A small brushed motor in a hobby servo needs a pinion pressed on its 1.0 mm steel shaft, whose end has a 12-tooth knurl, 1.04 mm over its crests, 0.88 mm at its roots and 1.7 mm long. The pinion drives a nylon wheel of 49 teeth, module 0.3, 15.03 mm over its tips, at 8.7 mm centres and 49:9; from the pinion's lower end, that wheel lies between 0.2 and 1.2 mm, and it can grow by 0.06 mm in radius in damp air. A fixed roof lies 2.4 mm up, the motor gives 2.5 mN m at stall and 13,400 rpm unloaded, and the maker's finest hob is module 0.3; 500,000 a year.

So small a gear must grip its shaft by a press fit alone, and a plastic one would relax. Brass holds, turns quickly and hobs cleanly. The blank is turned, drilled and parted off in one chucking, then hobbed and tumbled to take off the burrs.

The bore is 0.95 mm, so the knurl's crests stand 0.045 mm into it on each side and the brass gives into the grooves. Between bore and tooth roots 0.61 mm of metal remains.

Nine teeth give the ratio. So few would be badly undercut at the hob's standard depth, so it is set 0.11 mm further out. The root of 2.18 mm still gives the wheel's tips 0.096 mm of clearance when dry and 0.036 mm when swollen. The pinion is 2.0 mm long though the wheel is only 1.0 mm wide; the rest is grip on the shaft. A small chamfer at the lower end leads it onto the knurl.

The part in CadQuery (millimetres):

```python
"""Motor pinion."""

from math import acos, cos, pi, radians, sin, tan
import cadquery as cq

PINION_1 = (0.3, 9, 0.38, 3.5)
PRESSURE_ANGLE = 20
PINION_BACKLASH = 0.02
PINION_H = 2.0
PINION_BORE_D = 0.95
PINION_CHAMFER = 0.1


def teeth(plane, gear, backlash, first):
    """An involute spur gear's outline with round roots; one tooth points at the angle first."""
    module, count, shift, tip_d = gear
    alpha = radians(PRESSURE_ANGLE)
    pitch_r = module * count / 2
    base_r, tip_r, root_r = pitch_r * cos(alpha), tip_d / 2, pitch_r - module * (1.25 - shift)
    foot_r = root_r + module / 4
    thickness = module * (pi / 2 + 2 * shift * tan(alpha)) - backlash

    def half_angle(r):
        roll = acos(min(base_r / r, 1))
        return thickness / (2 * pitch_r) + tan(alpha) - alpha - tan(roll) + roll

    def point(r, angle):
        return (r * cos(angle), r * sin(angle))

    radii = [foot_r + (tip_r - foot_r) * k / 6 for k in range(7)]
    outline = cq.Workplane(plane).moveTo(*point(foot_r, radians(first) - half_angle(foot_r)))
    for k in range(count):
        at, step = radians(first) + 2 * pi * k / count, 2 * pi / count
        rising = [point(r, at - half_angle(r)) for r in radii]
        falling = [point(r, at + half_angle(r)) for r in reversed(radii)]
        outline = (
            outline
            .spline(rising[1:], includeCurrent=True)
            .threePointArc(point(tip_r, at), falling[0])
            .spline(falling[1:], includeCurrent=True)
            .threePointArc(point(root_r, at + step / 2), point(foot_r, at + step - half_angle(foot_r)))
        )
    return outline.close()


def pinion(plane, gear, toward):
    """A pinion, with a tooth toward its wheel."""
    return teeth(plane, gear, PINION_BACKLASH, toward)


gear = (
    pinion("XY", PINION_1, 0)
    .extrude(PINION_H)
    .faces(">Z")
    .workplane(origin=(0, 0, PINION_H))
    .hole(PINION_BORE_D)
)
# the bore's lower rim
gear = (
    gear.faces("<Z")
    .edges(cq.selectors.NearestToPointSelector((0, 0, 0)))
    .chamfer(PINION_CHAMFER)
)

result = gear
```
